- Closes the sloping tail of a 54 kg combat robot, so that an opponent from behind rides up.
- The slope stands at 54 degrees to the base. It runs from the lid's underside to the base's underside, 205 mm lower. The floor is only 2.5 mm below that, and the lid covers the top end.
- The box is 356 mm wide, with 12 mm side walls whose sloping edges support the plate.
- Datum: top of the slope, on the centreline, at the plate's inner face. M6 nuts sit behind it at 149 mm each side, at 52, 94, 138 and 180 mm down the slope.
- A cross brace lies 3 mm behind the inner face, 116 mm down.
- Load: 2 kN from a climbing opponent, plus glancing blows from steel weapons.
- Electronics lie behind it.
- One a year.

The plate has to take knocks and recover, because a dent would stay and catch the next opponent. Polycarbonate bends a long way without cracking, and at 8 mm it is still light.

Taken as a strip simply held at its two screw rows, 298 mm apart, the plate would bend about 12 mm under 530 N, the weight of one opponent. It meets the brace after 3 mm, and the brace then takes most of the load.

The plate is sawn from sheet to the full 356 mm width, so it covers the edges of both side walls. Each face is 205 / sin 54 = 253 mm long. Both ends are bevelled parallel to the base. The top then lies flat under the lid, and the bottom ends level with the base and does not dig into the floor.

Eight 6.6 mm holes match the nuts. They are 29 mm in from the side edges, which leaves plenty of plastic round each screw.

CAD program (CadQuery, mm):

```python
"""Wedge plate."""

from math import cos, radians, sin
import cadquery as cq

HALF_W = 178
WALL_LOW, WALL_TOP = -93, 107
BASE_T = 5
WALL_T = 12
WEDGE_T = 8
WEDGE_ANGLE = 54
ANGLE_GAUGE = 17
WEDGE_SCREWS = (52, 94, 138, 180)
IN_W = HALF_W - WALL_T
BASE_LOW = WALL_LOW - BASE_T
WEDGE_SIN, WEDGE_COS = sin(radians(WEDGE_ANGLE)), cos(radians(WEDGE_ANGLE))
WEDGE_LENGTH = (WALL_TOP - BASE_LOW) / WEDGE_SIN
CLEARANCE = {3: 3.4, 4: 4.5, 5: 5.5, 6: 6.6, 8: 9, 10: 11}
SIDES = (-1, 1)


def wedge_plate_holes():
    """x runs down the slope, the inner face is z = 0."""
    return [(a, s * (IN_W - ANGLE_GAUGE)) for s in SIDES for a in WEDGE_SCREWS]


shift = WEDGE_T * WEDGE_COS / WEDGE_SIN  # both ends are cut parallel to the base
wedge = (
    cq.Workplane("XZ")
    .polyline([(0, 0), (WEDGE_LENGTH, 0), (WEDGE_LENGTH + shift, WEDGE_T), (shift, WEDGE_T)])
    .close()
    .extrude(HALF_W, both=True)
    .faces(">Z")
    .workplane(origin=(0, 0, WEDGE_T))
    .pushPoints(wedge_plate_holes())
    .hole(CLEARANCE[6])
)

result = wedge
```
